Air at 4 to 8 bar drives this piston 4 mm up and down in a 28 mm bore to work the jaws of a small gripper. Taking the top of the hub below it as the datum, the hub is 18 mm across and rises 3.9 mm from a flat flange, the cylinder's roof is 8.6 mm up, and these two faces end the stroke; opening air comes in at the bore's wall just under the roof. On the axis the piston joins a rod 11.94 mm across with an M4 thread and a small O-ring in its end, which stands 1 mm above the datum at the lowest position, and it needs a seal for 1.5 mm cord and a guide tape of 2.5 x 1.5 mm, 500 times a year.

The two stops leave 4.6 mm between the piston's floor and its top, too little for a seal and a guide side by side. A skirt 2.9 mm deep therefore drops over the hub and carries the seal groove beside it. Its hollow is 19 mm wide, 0.5 mm clear all round.

Rim, grooves and rod seat are turned in one chucking from 6061, so they run true. The rim is 27.6 mm, and the guide tape above the seal keeps the metal off the bore. The seal groove's floor lies 1.25 mm from the bore, a squeeze of 17% on the cord.

A boss 22 mm across and 0.5 mm high meets the roof. The ring left free round it lets opening air spread over the piston. The rod enters a seat 11.97 mm wide and 1 mm deep, and a countersunk screw sits just below the boss's face.

The part in build123d (millimetres):

```python
"""Piston. z = 0 is the skirt's end; the boss and the skirt's floor are the stops of the stroke"""

import math
from build123d import *

CLEARANCE = {2: 2.4, 3: 3.4, 4: 4.5}
EDGE = 0.3  # chamfer at the mouth of the skirt's hollow
MOUTH = 0.2  # chamfer on the rim's edges and at the rod seat's mouth
RUN = 0.06  # play in hard anodised guides, of which the coat takes 0.025
FINE = 0.03  # play in ground or bored seats that have no hard coat
PASS = 0.4  # play of pieces that must not bear on their bore
GLAND_W = 1.9
PISTON_GLAND_DEPTH = 1.25
ROD_BORE = 12
GLAND_HUB_D = 18
BORE = 28  # fine bored, and polished to Ra 0.3 after its coat
PISTON_D, PISTON_LAND = BORE - PASS, 0.8
BAND_W = 2.5
BAND_T = 1.5
BAND_PLAY = 0.1
BAND_GROOVE_D, BAND_GROOVE_W = BORE - BAND_PLAY - 2 * BAND_T, BAND_W + 0.2
BAND_GROOVE_Z = 2 * PISTON_LAND + GLAND_W
BOSS_D, BOSS_H = 22, 0.5
PISTON_H = BAND_GROOVE_Z + BAND_GROOVE_W + PISTON_LAND + BOSS_H
SKIRT_BORE, SKIRT_H, ROD_SEAT_DEPTH = GLAND_HUB_D + 1, 2.9, 1
PISTON_THREAD = 4
PISTON_SCREW_SUNK = 0.2
ROD_D = ROD_BORE - RUN
SUNK = {2: (4.48, 1.24, 1.3, 0.9), 3: (6.72, 1.86, 2, 1.3), 4: (8.96, 2.48, 2.5, 1.5)}  # ISO 10642
ON = (Align.CENTER, Align.CENTER, Align.MIN)


def hole(*steps, mouth=0, point=True):
    """Cutter for a hole that runs down from z = 0: (diameter, depth) steps, a chamfered mouth and a drill's point."""
    outline, top = [(0, 0), (steps[0][0] / 2 + mouth, 0)], mouth
    for d, depth in steps:
        outline += [(d / 2, -top), (d / 2, -depth)]
        top = depth
    outline.append((0, -top - point * steps[-1][0] / 2 / math.tan(math.radians(70))))
    with BuildPart(mode=Mode.PRIVATE) as cutter:
        with BuildSketch(Plane.XZ):
            Polygon(*dict.fromkeys(outline), align=None)
        revolve(axis=Axis.Z)
    return cutter.part


def sink(cutter, places, out=(0, 0, 1)):
    """Takes a cutter out of the piece at each place on a face that looks along out."""
    with Locations(*[Plane(origin=place, z_dir=out) for place in places]):
        add(cutter, mode=Mode.SUBTRACT)


shank = CLEARANCE[PISTON_THREAD]
with BuildPart() as piston:
    Cylinder(PISTON_D / 2, PISTON_H - BOSS_H, align=ON)
    chamfer(piston.edges().filter_by(GeomType.CIRCLE), MOUTH)
    Cylinder(BOSS_D / 2, PISTON_H, align=ON)
    # Grooves of the seal and the guide band
    for z, d, width in ((PISTON_LAND, BORE - 2 * PISTON_GLAND_DEPTH, GLAND_W), (BAND_GROOVE_Z, BAND_GROOVE_D, BAND_GROOVE_W)):
        with BuildSketch(Plane.XY.offset(z)):
            Circle(BORE / 2)
            Circle(d / 2, mode=Mode.SUBTRACT)
        extrude(amount=width, mode=Mode.SUBTRACT)
    # The skirt's hollow, the rod's seat and the screw's countersink
    sink(hole((SKIRT_BORE, SKIRT_H), mouth=EDGE, point=False), [(0, 0, 0)], (0, 0, -1))
    sink(hole((ROD_D + FINE, ROD_SEAT_DEPTH), mouth=MOUTH, point=False), [(0, 0, SKIRT_H)], (0, 0, -1))
    sink(hole((shank, PISTON_H), mouth=(SUNK[PISTON_THREAD][0] - shank) / 2 + PISTON_SCREW_SUNK), [(0, 0, PISTON_H)])

result = piston.part
```
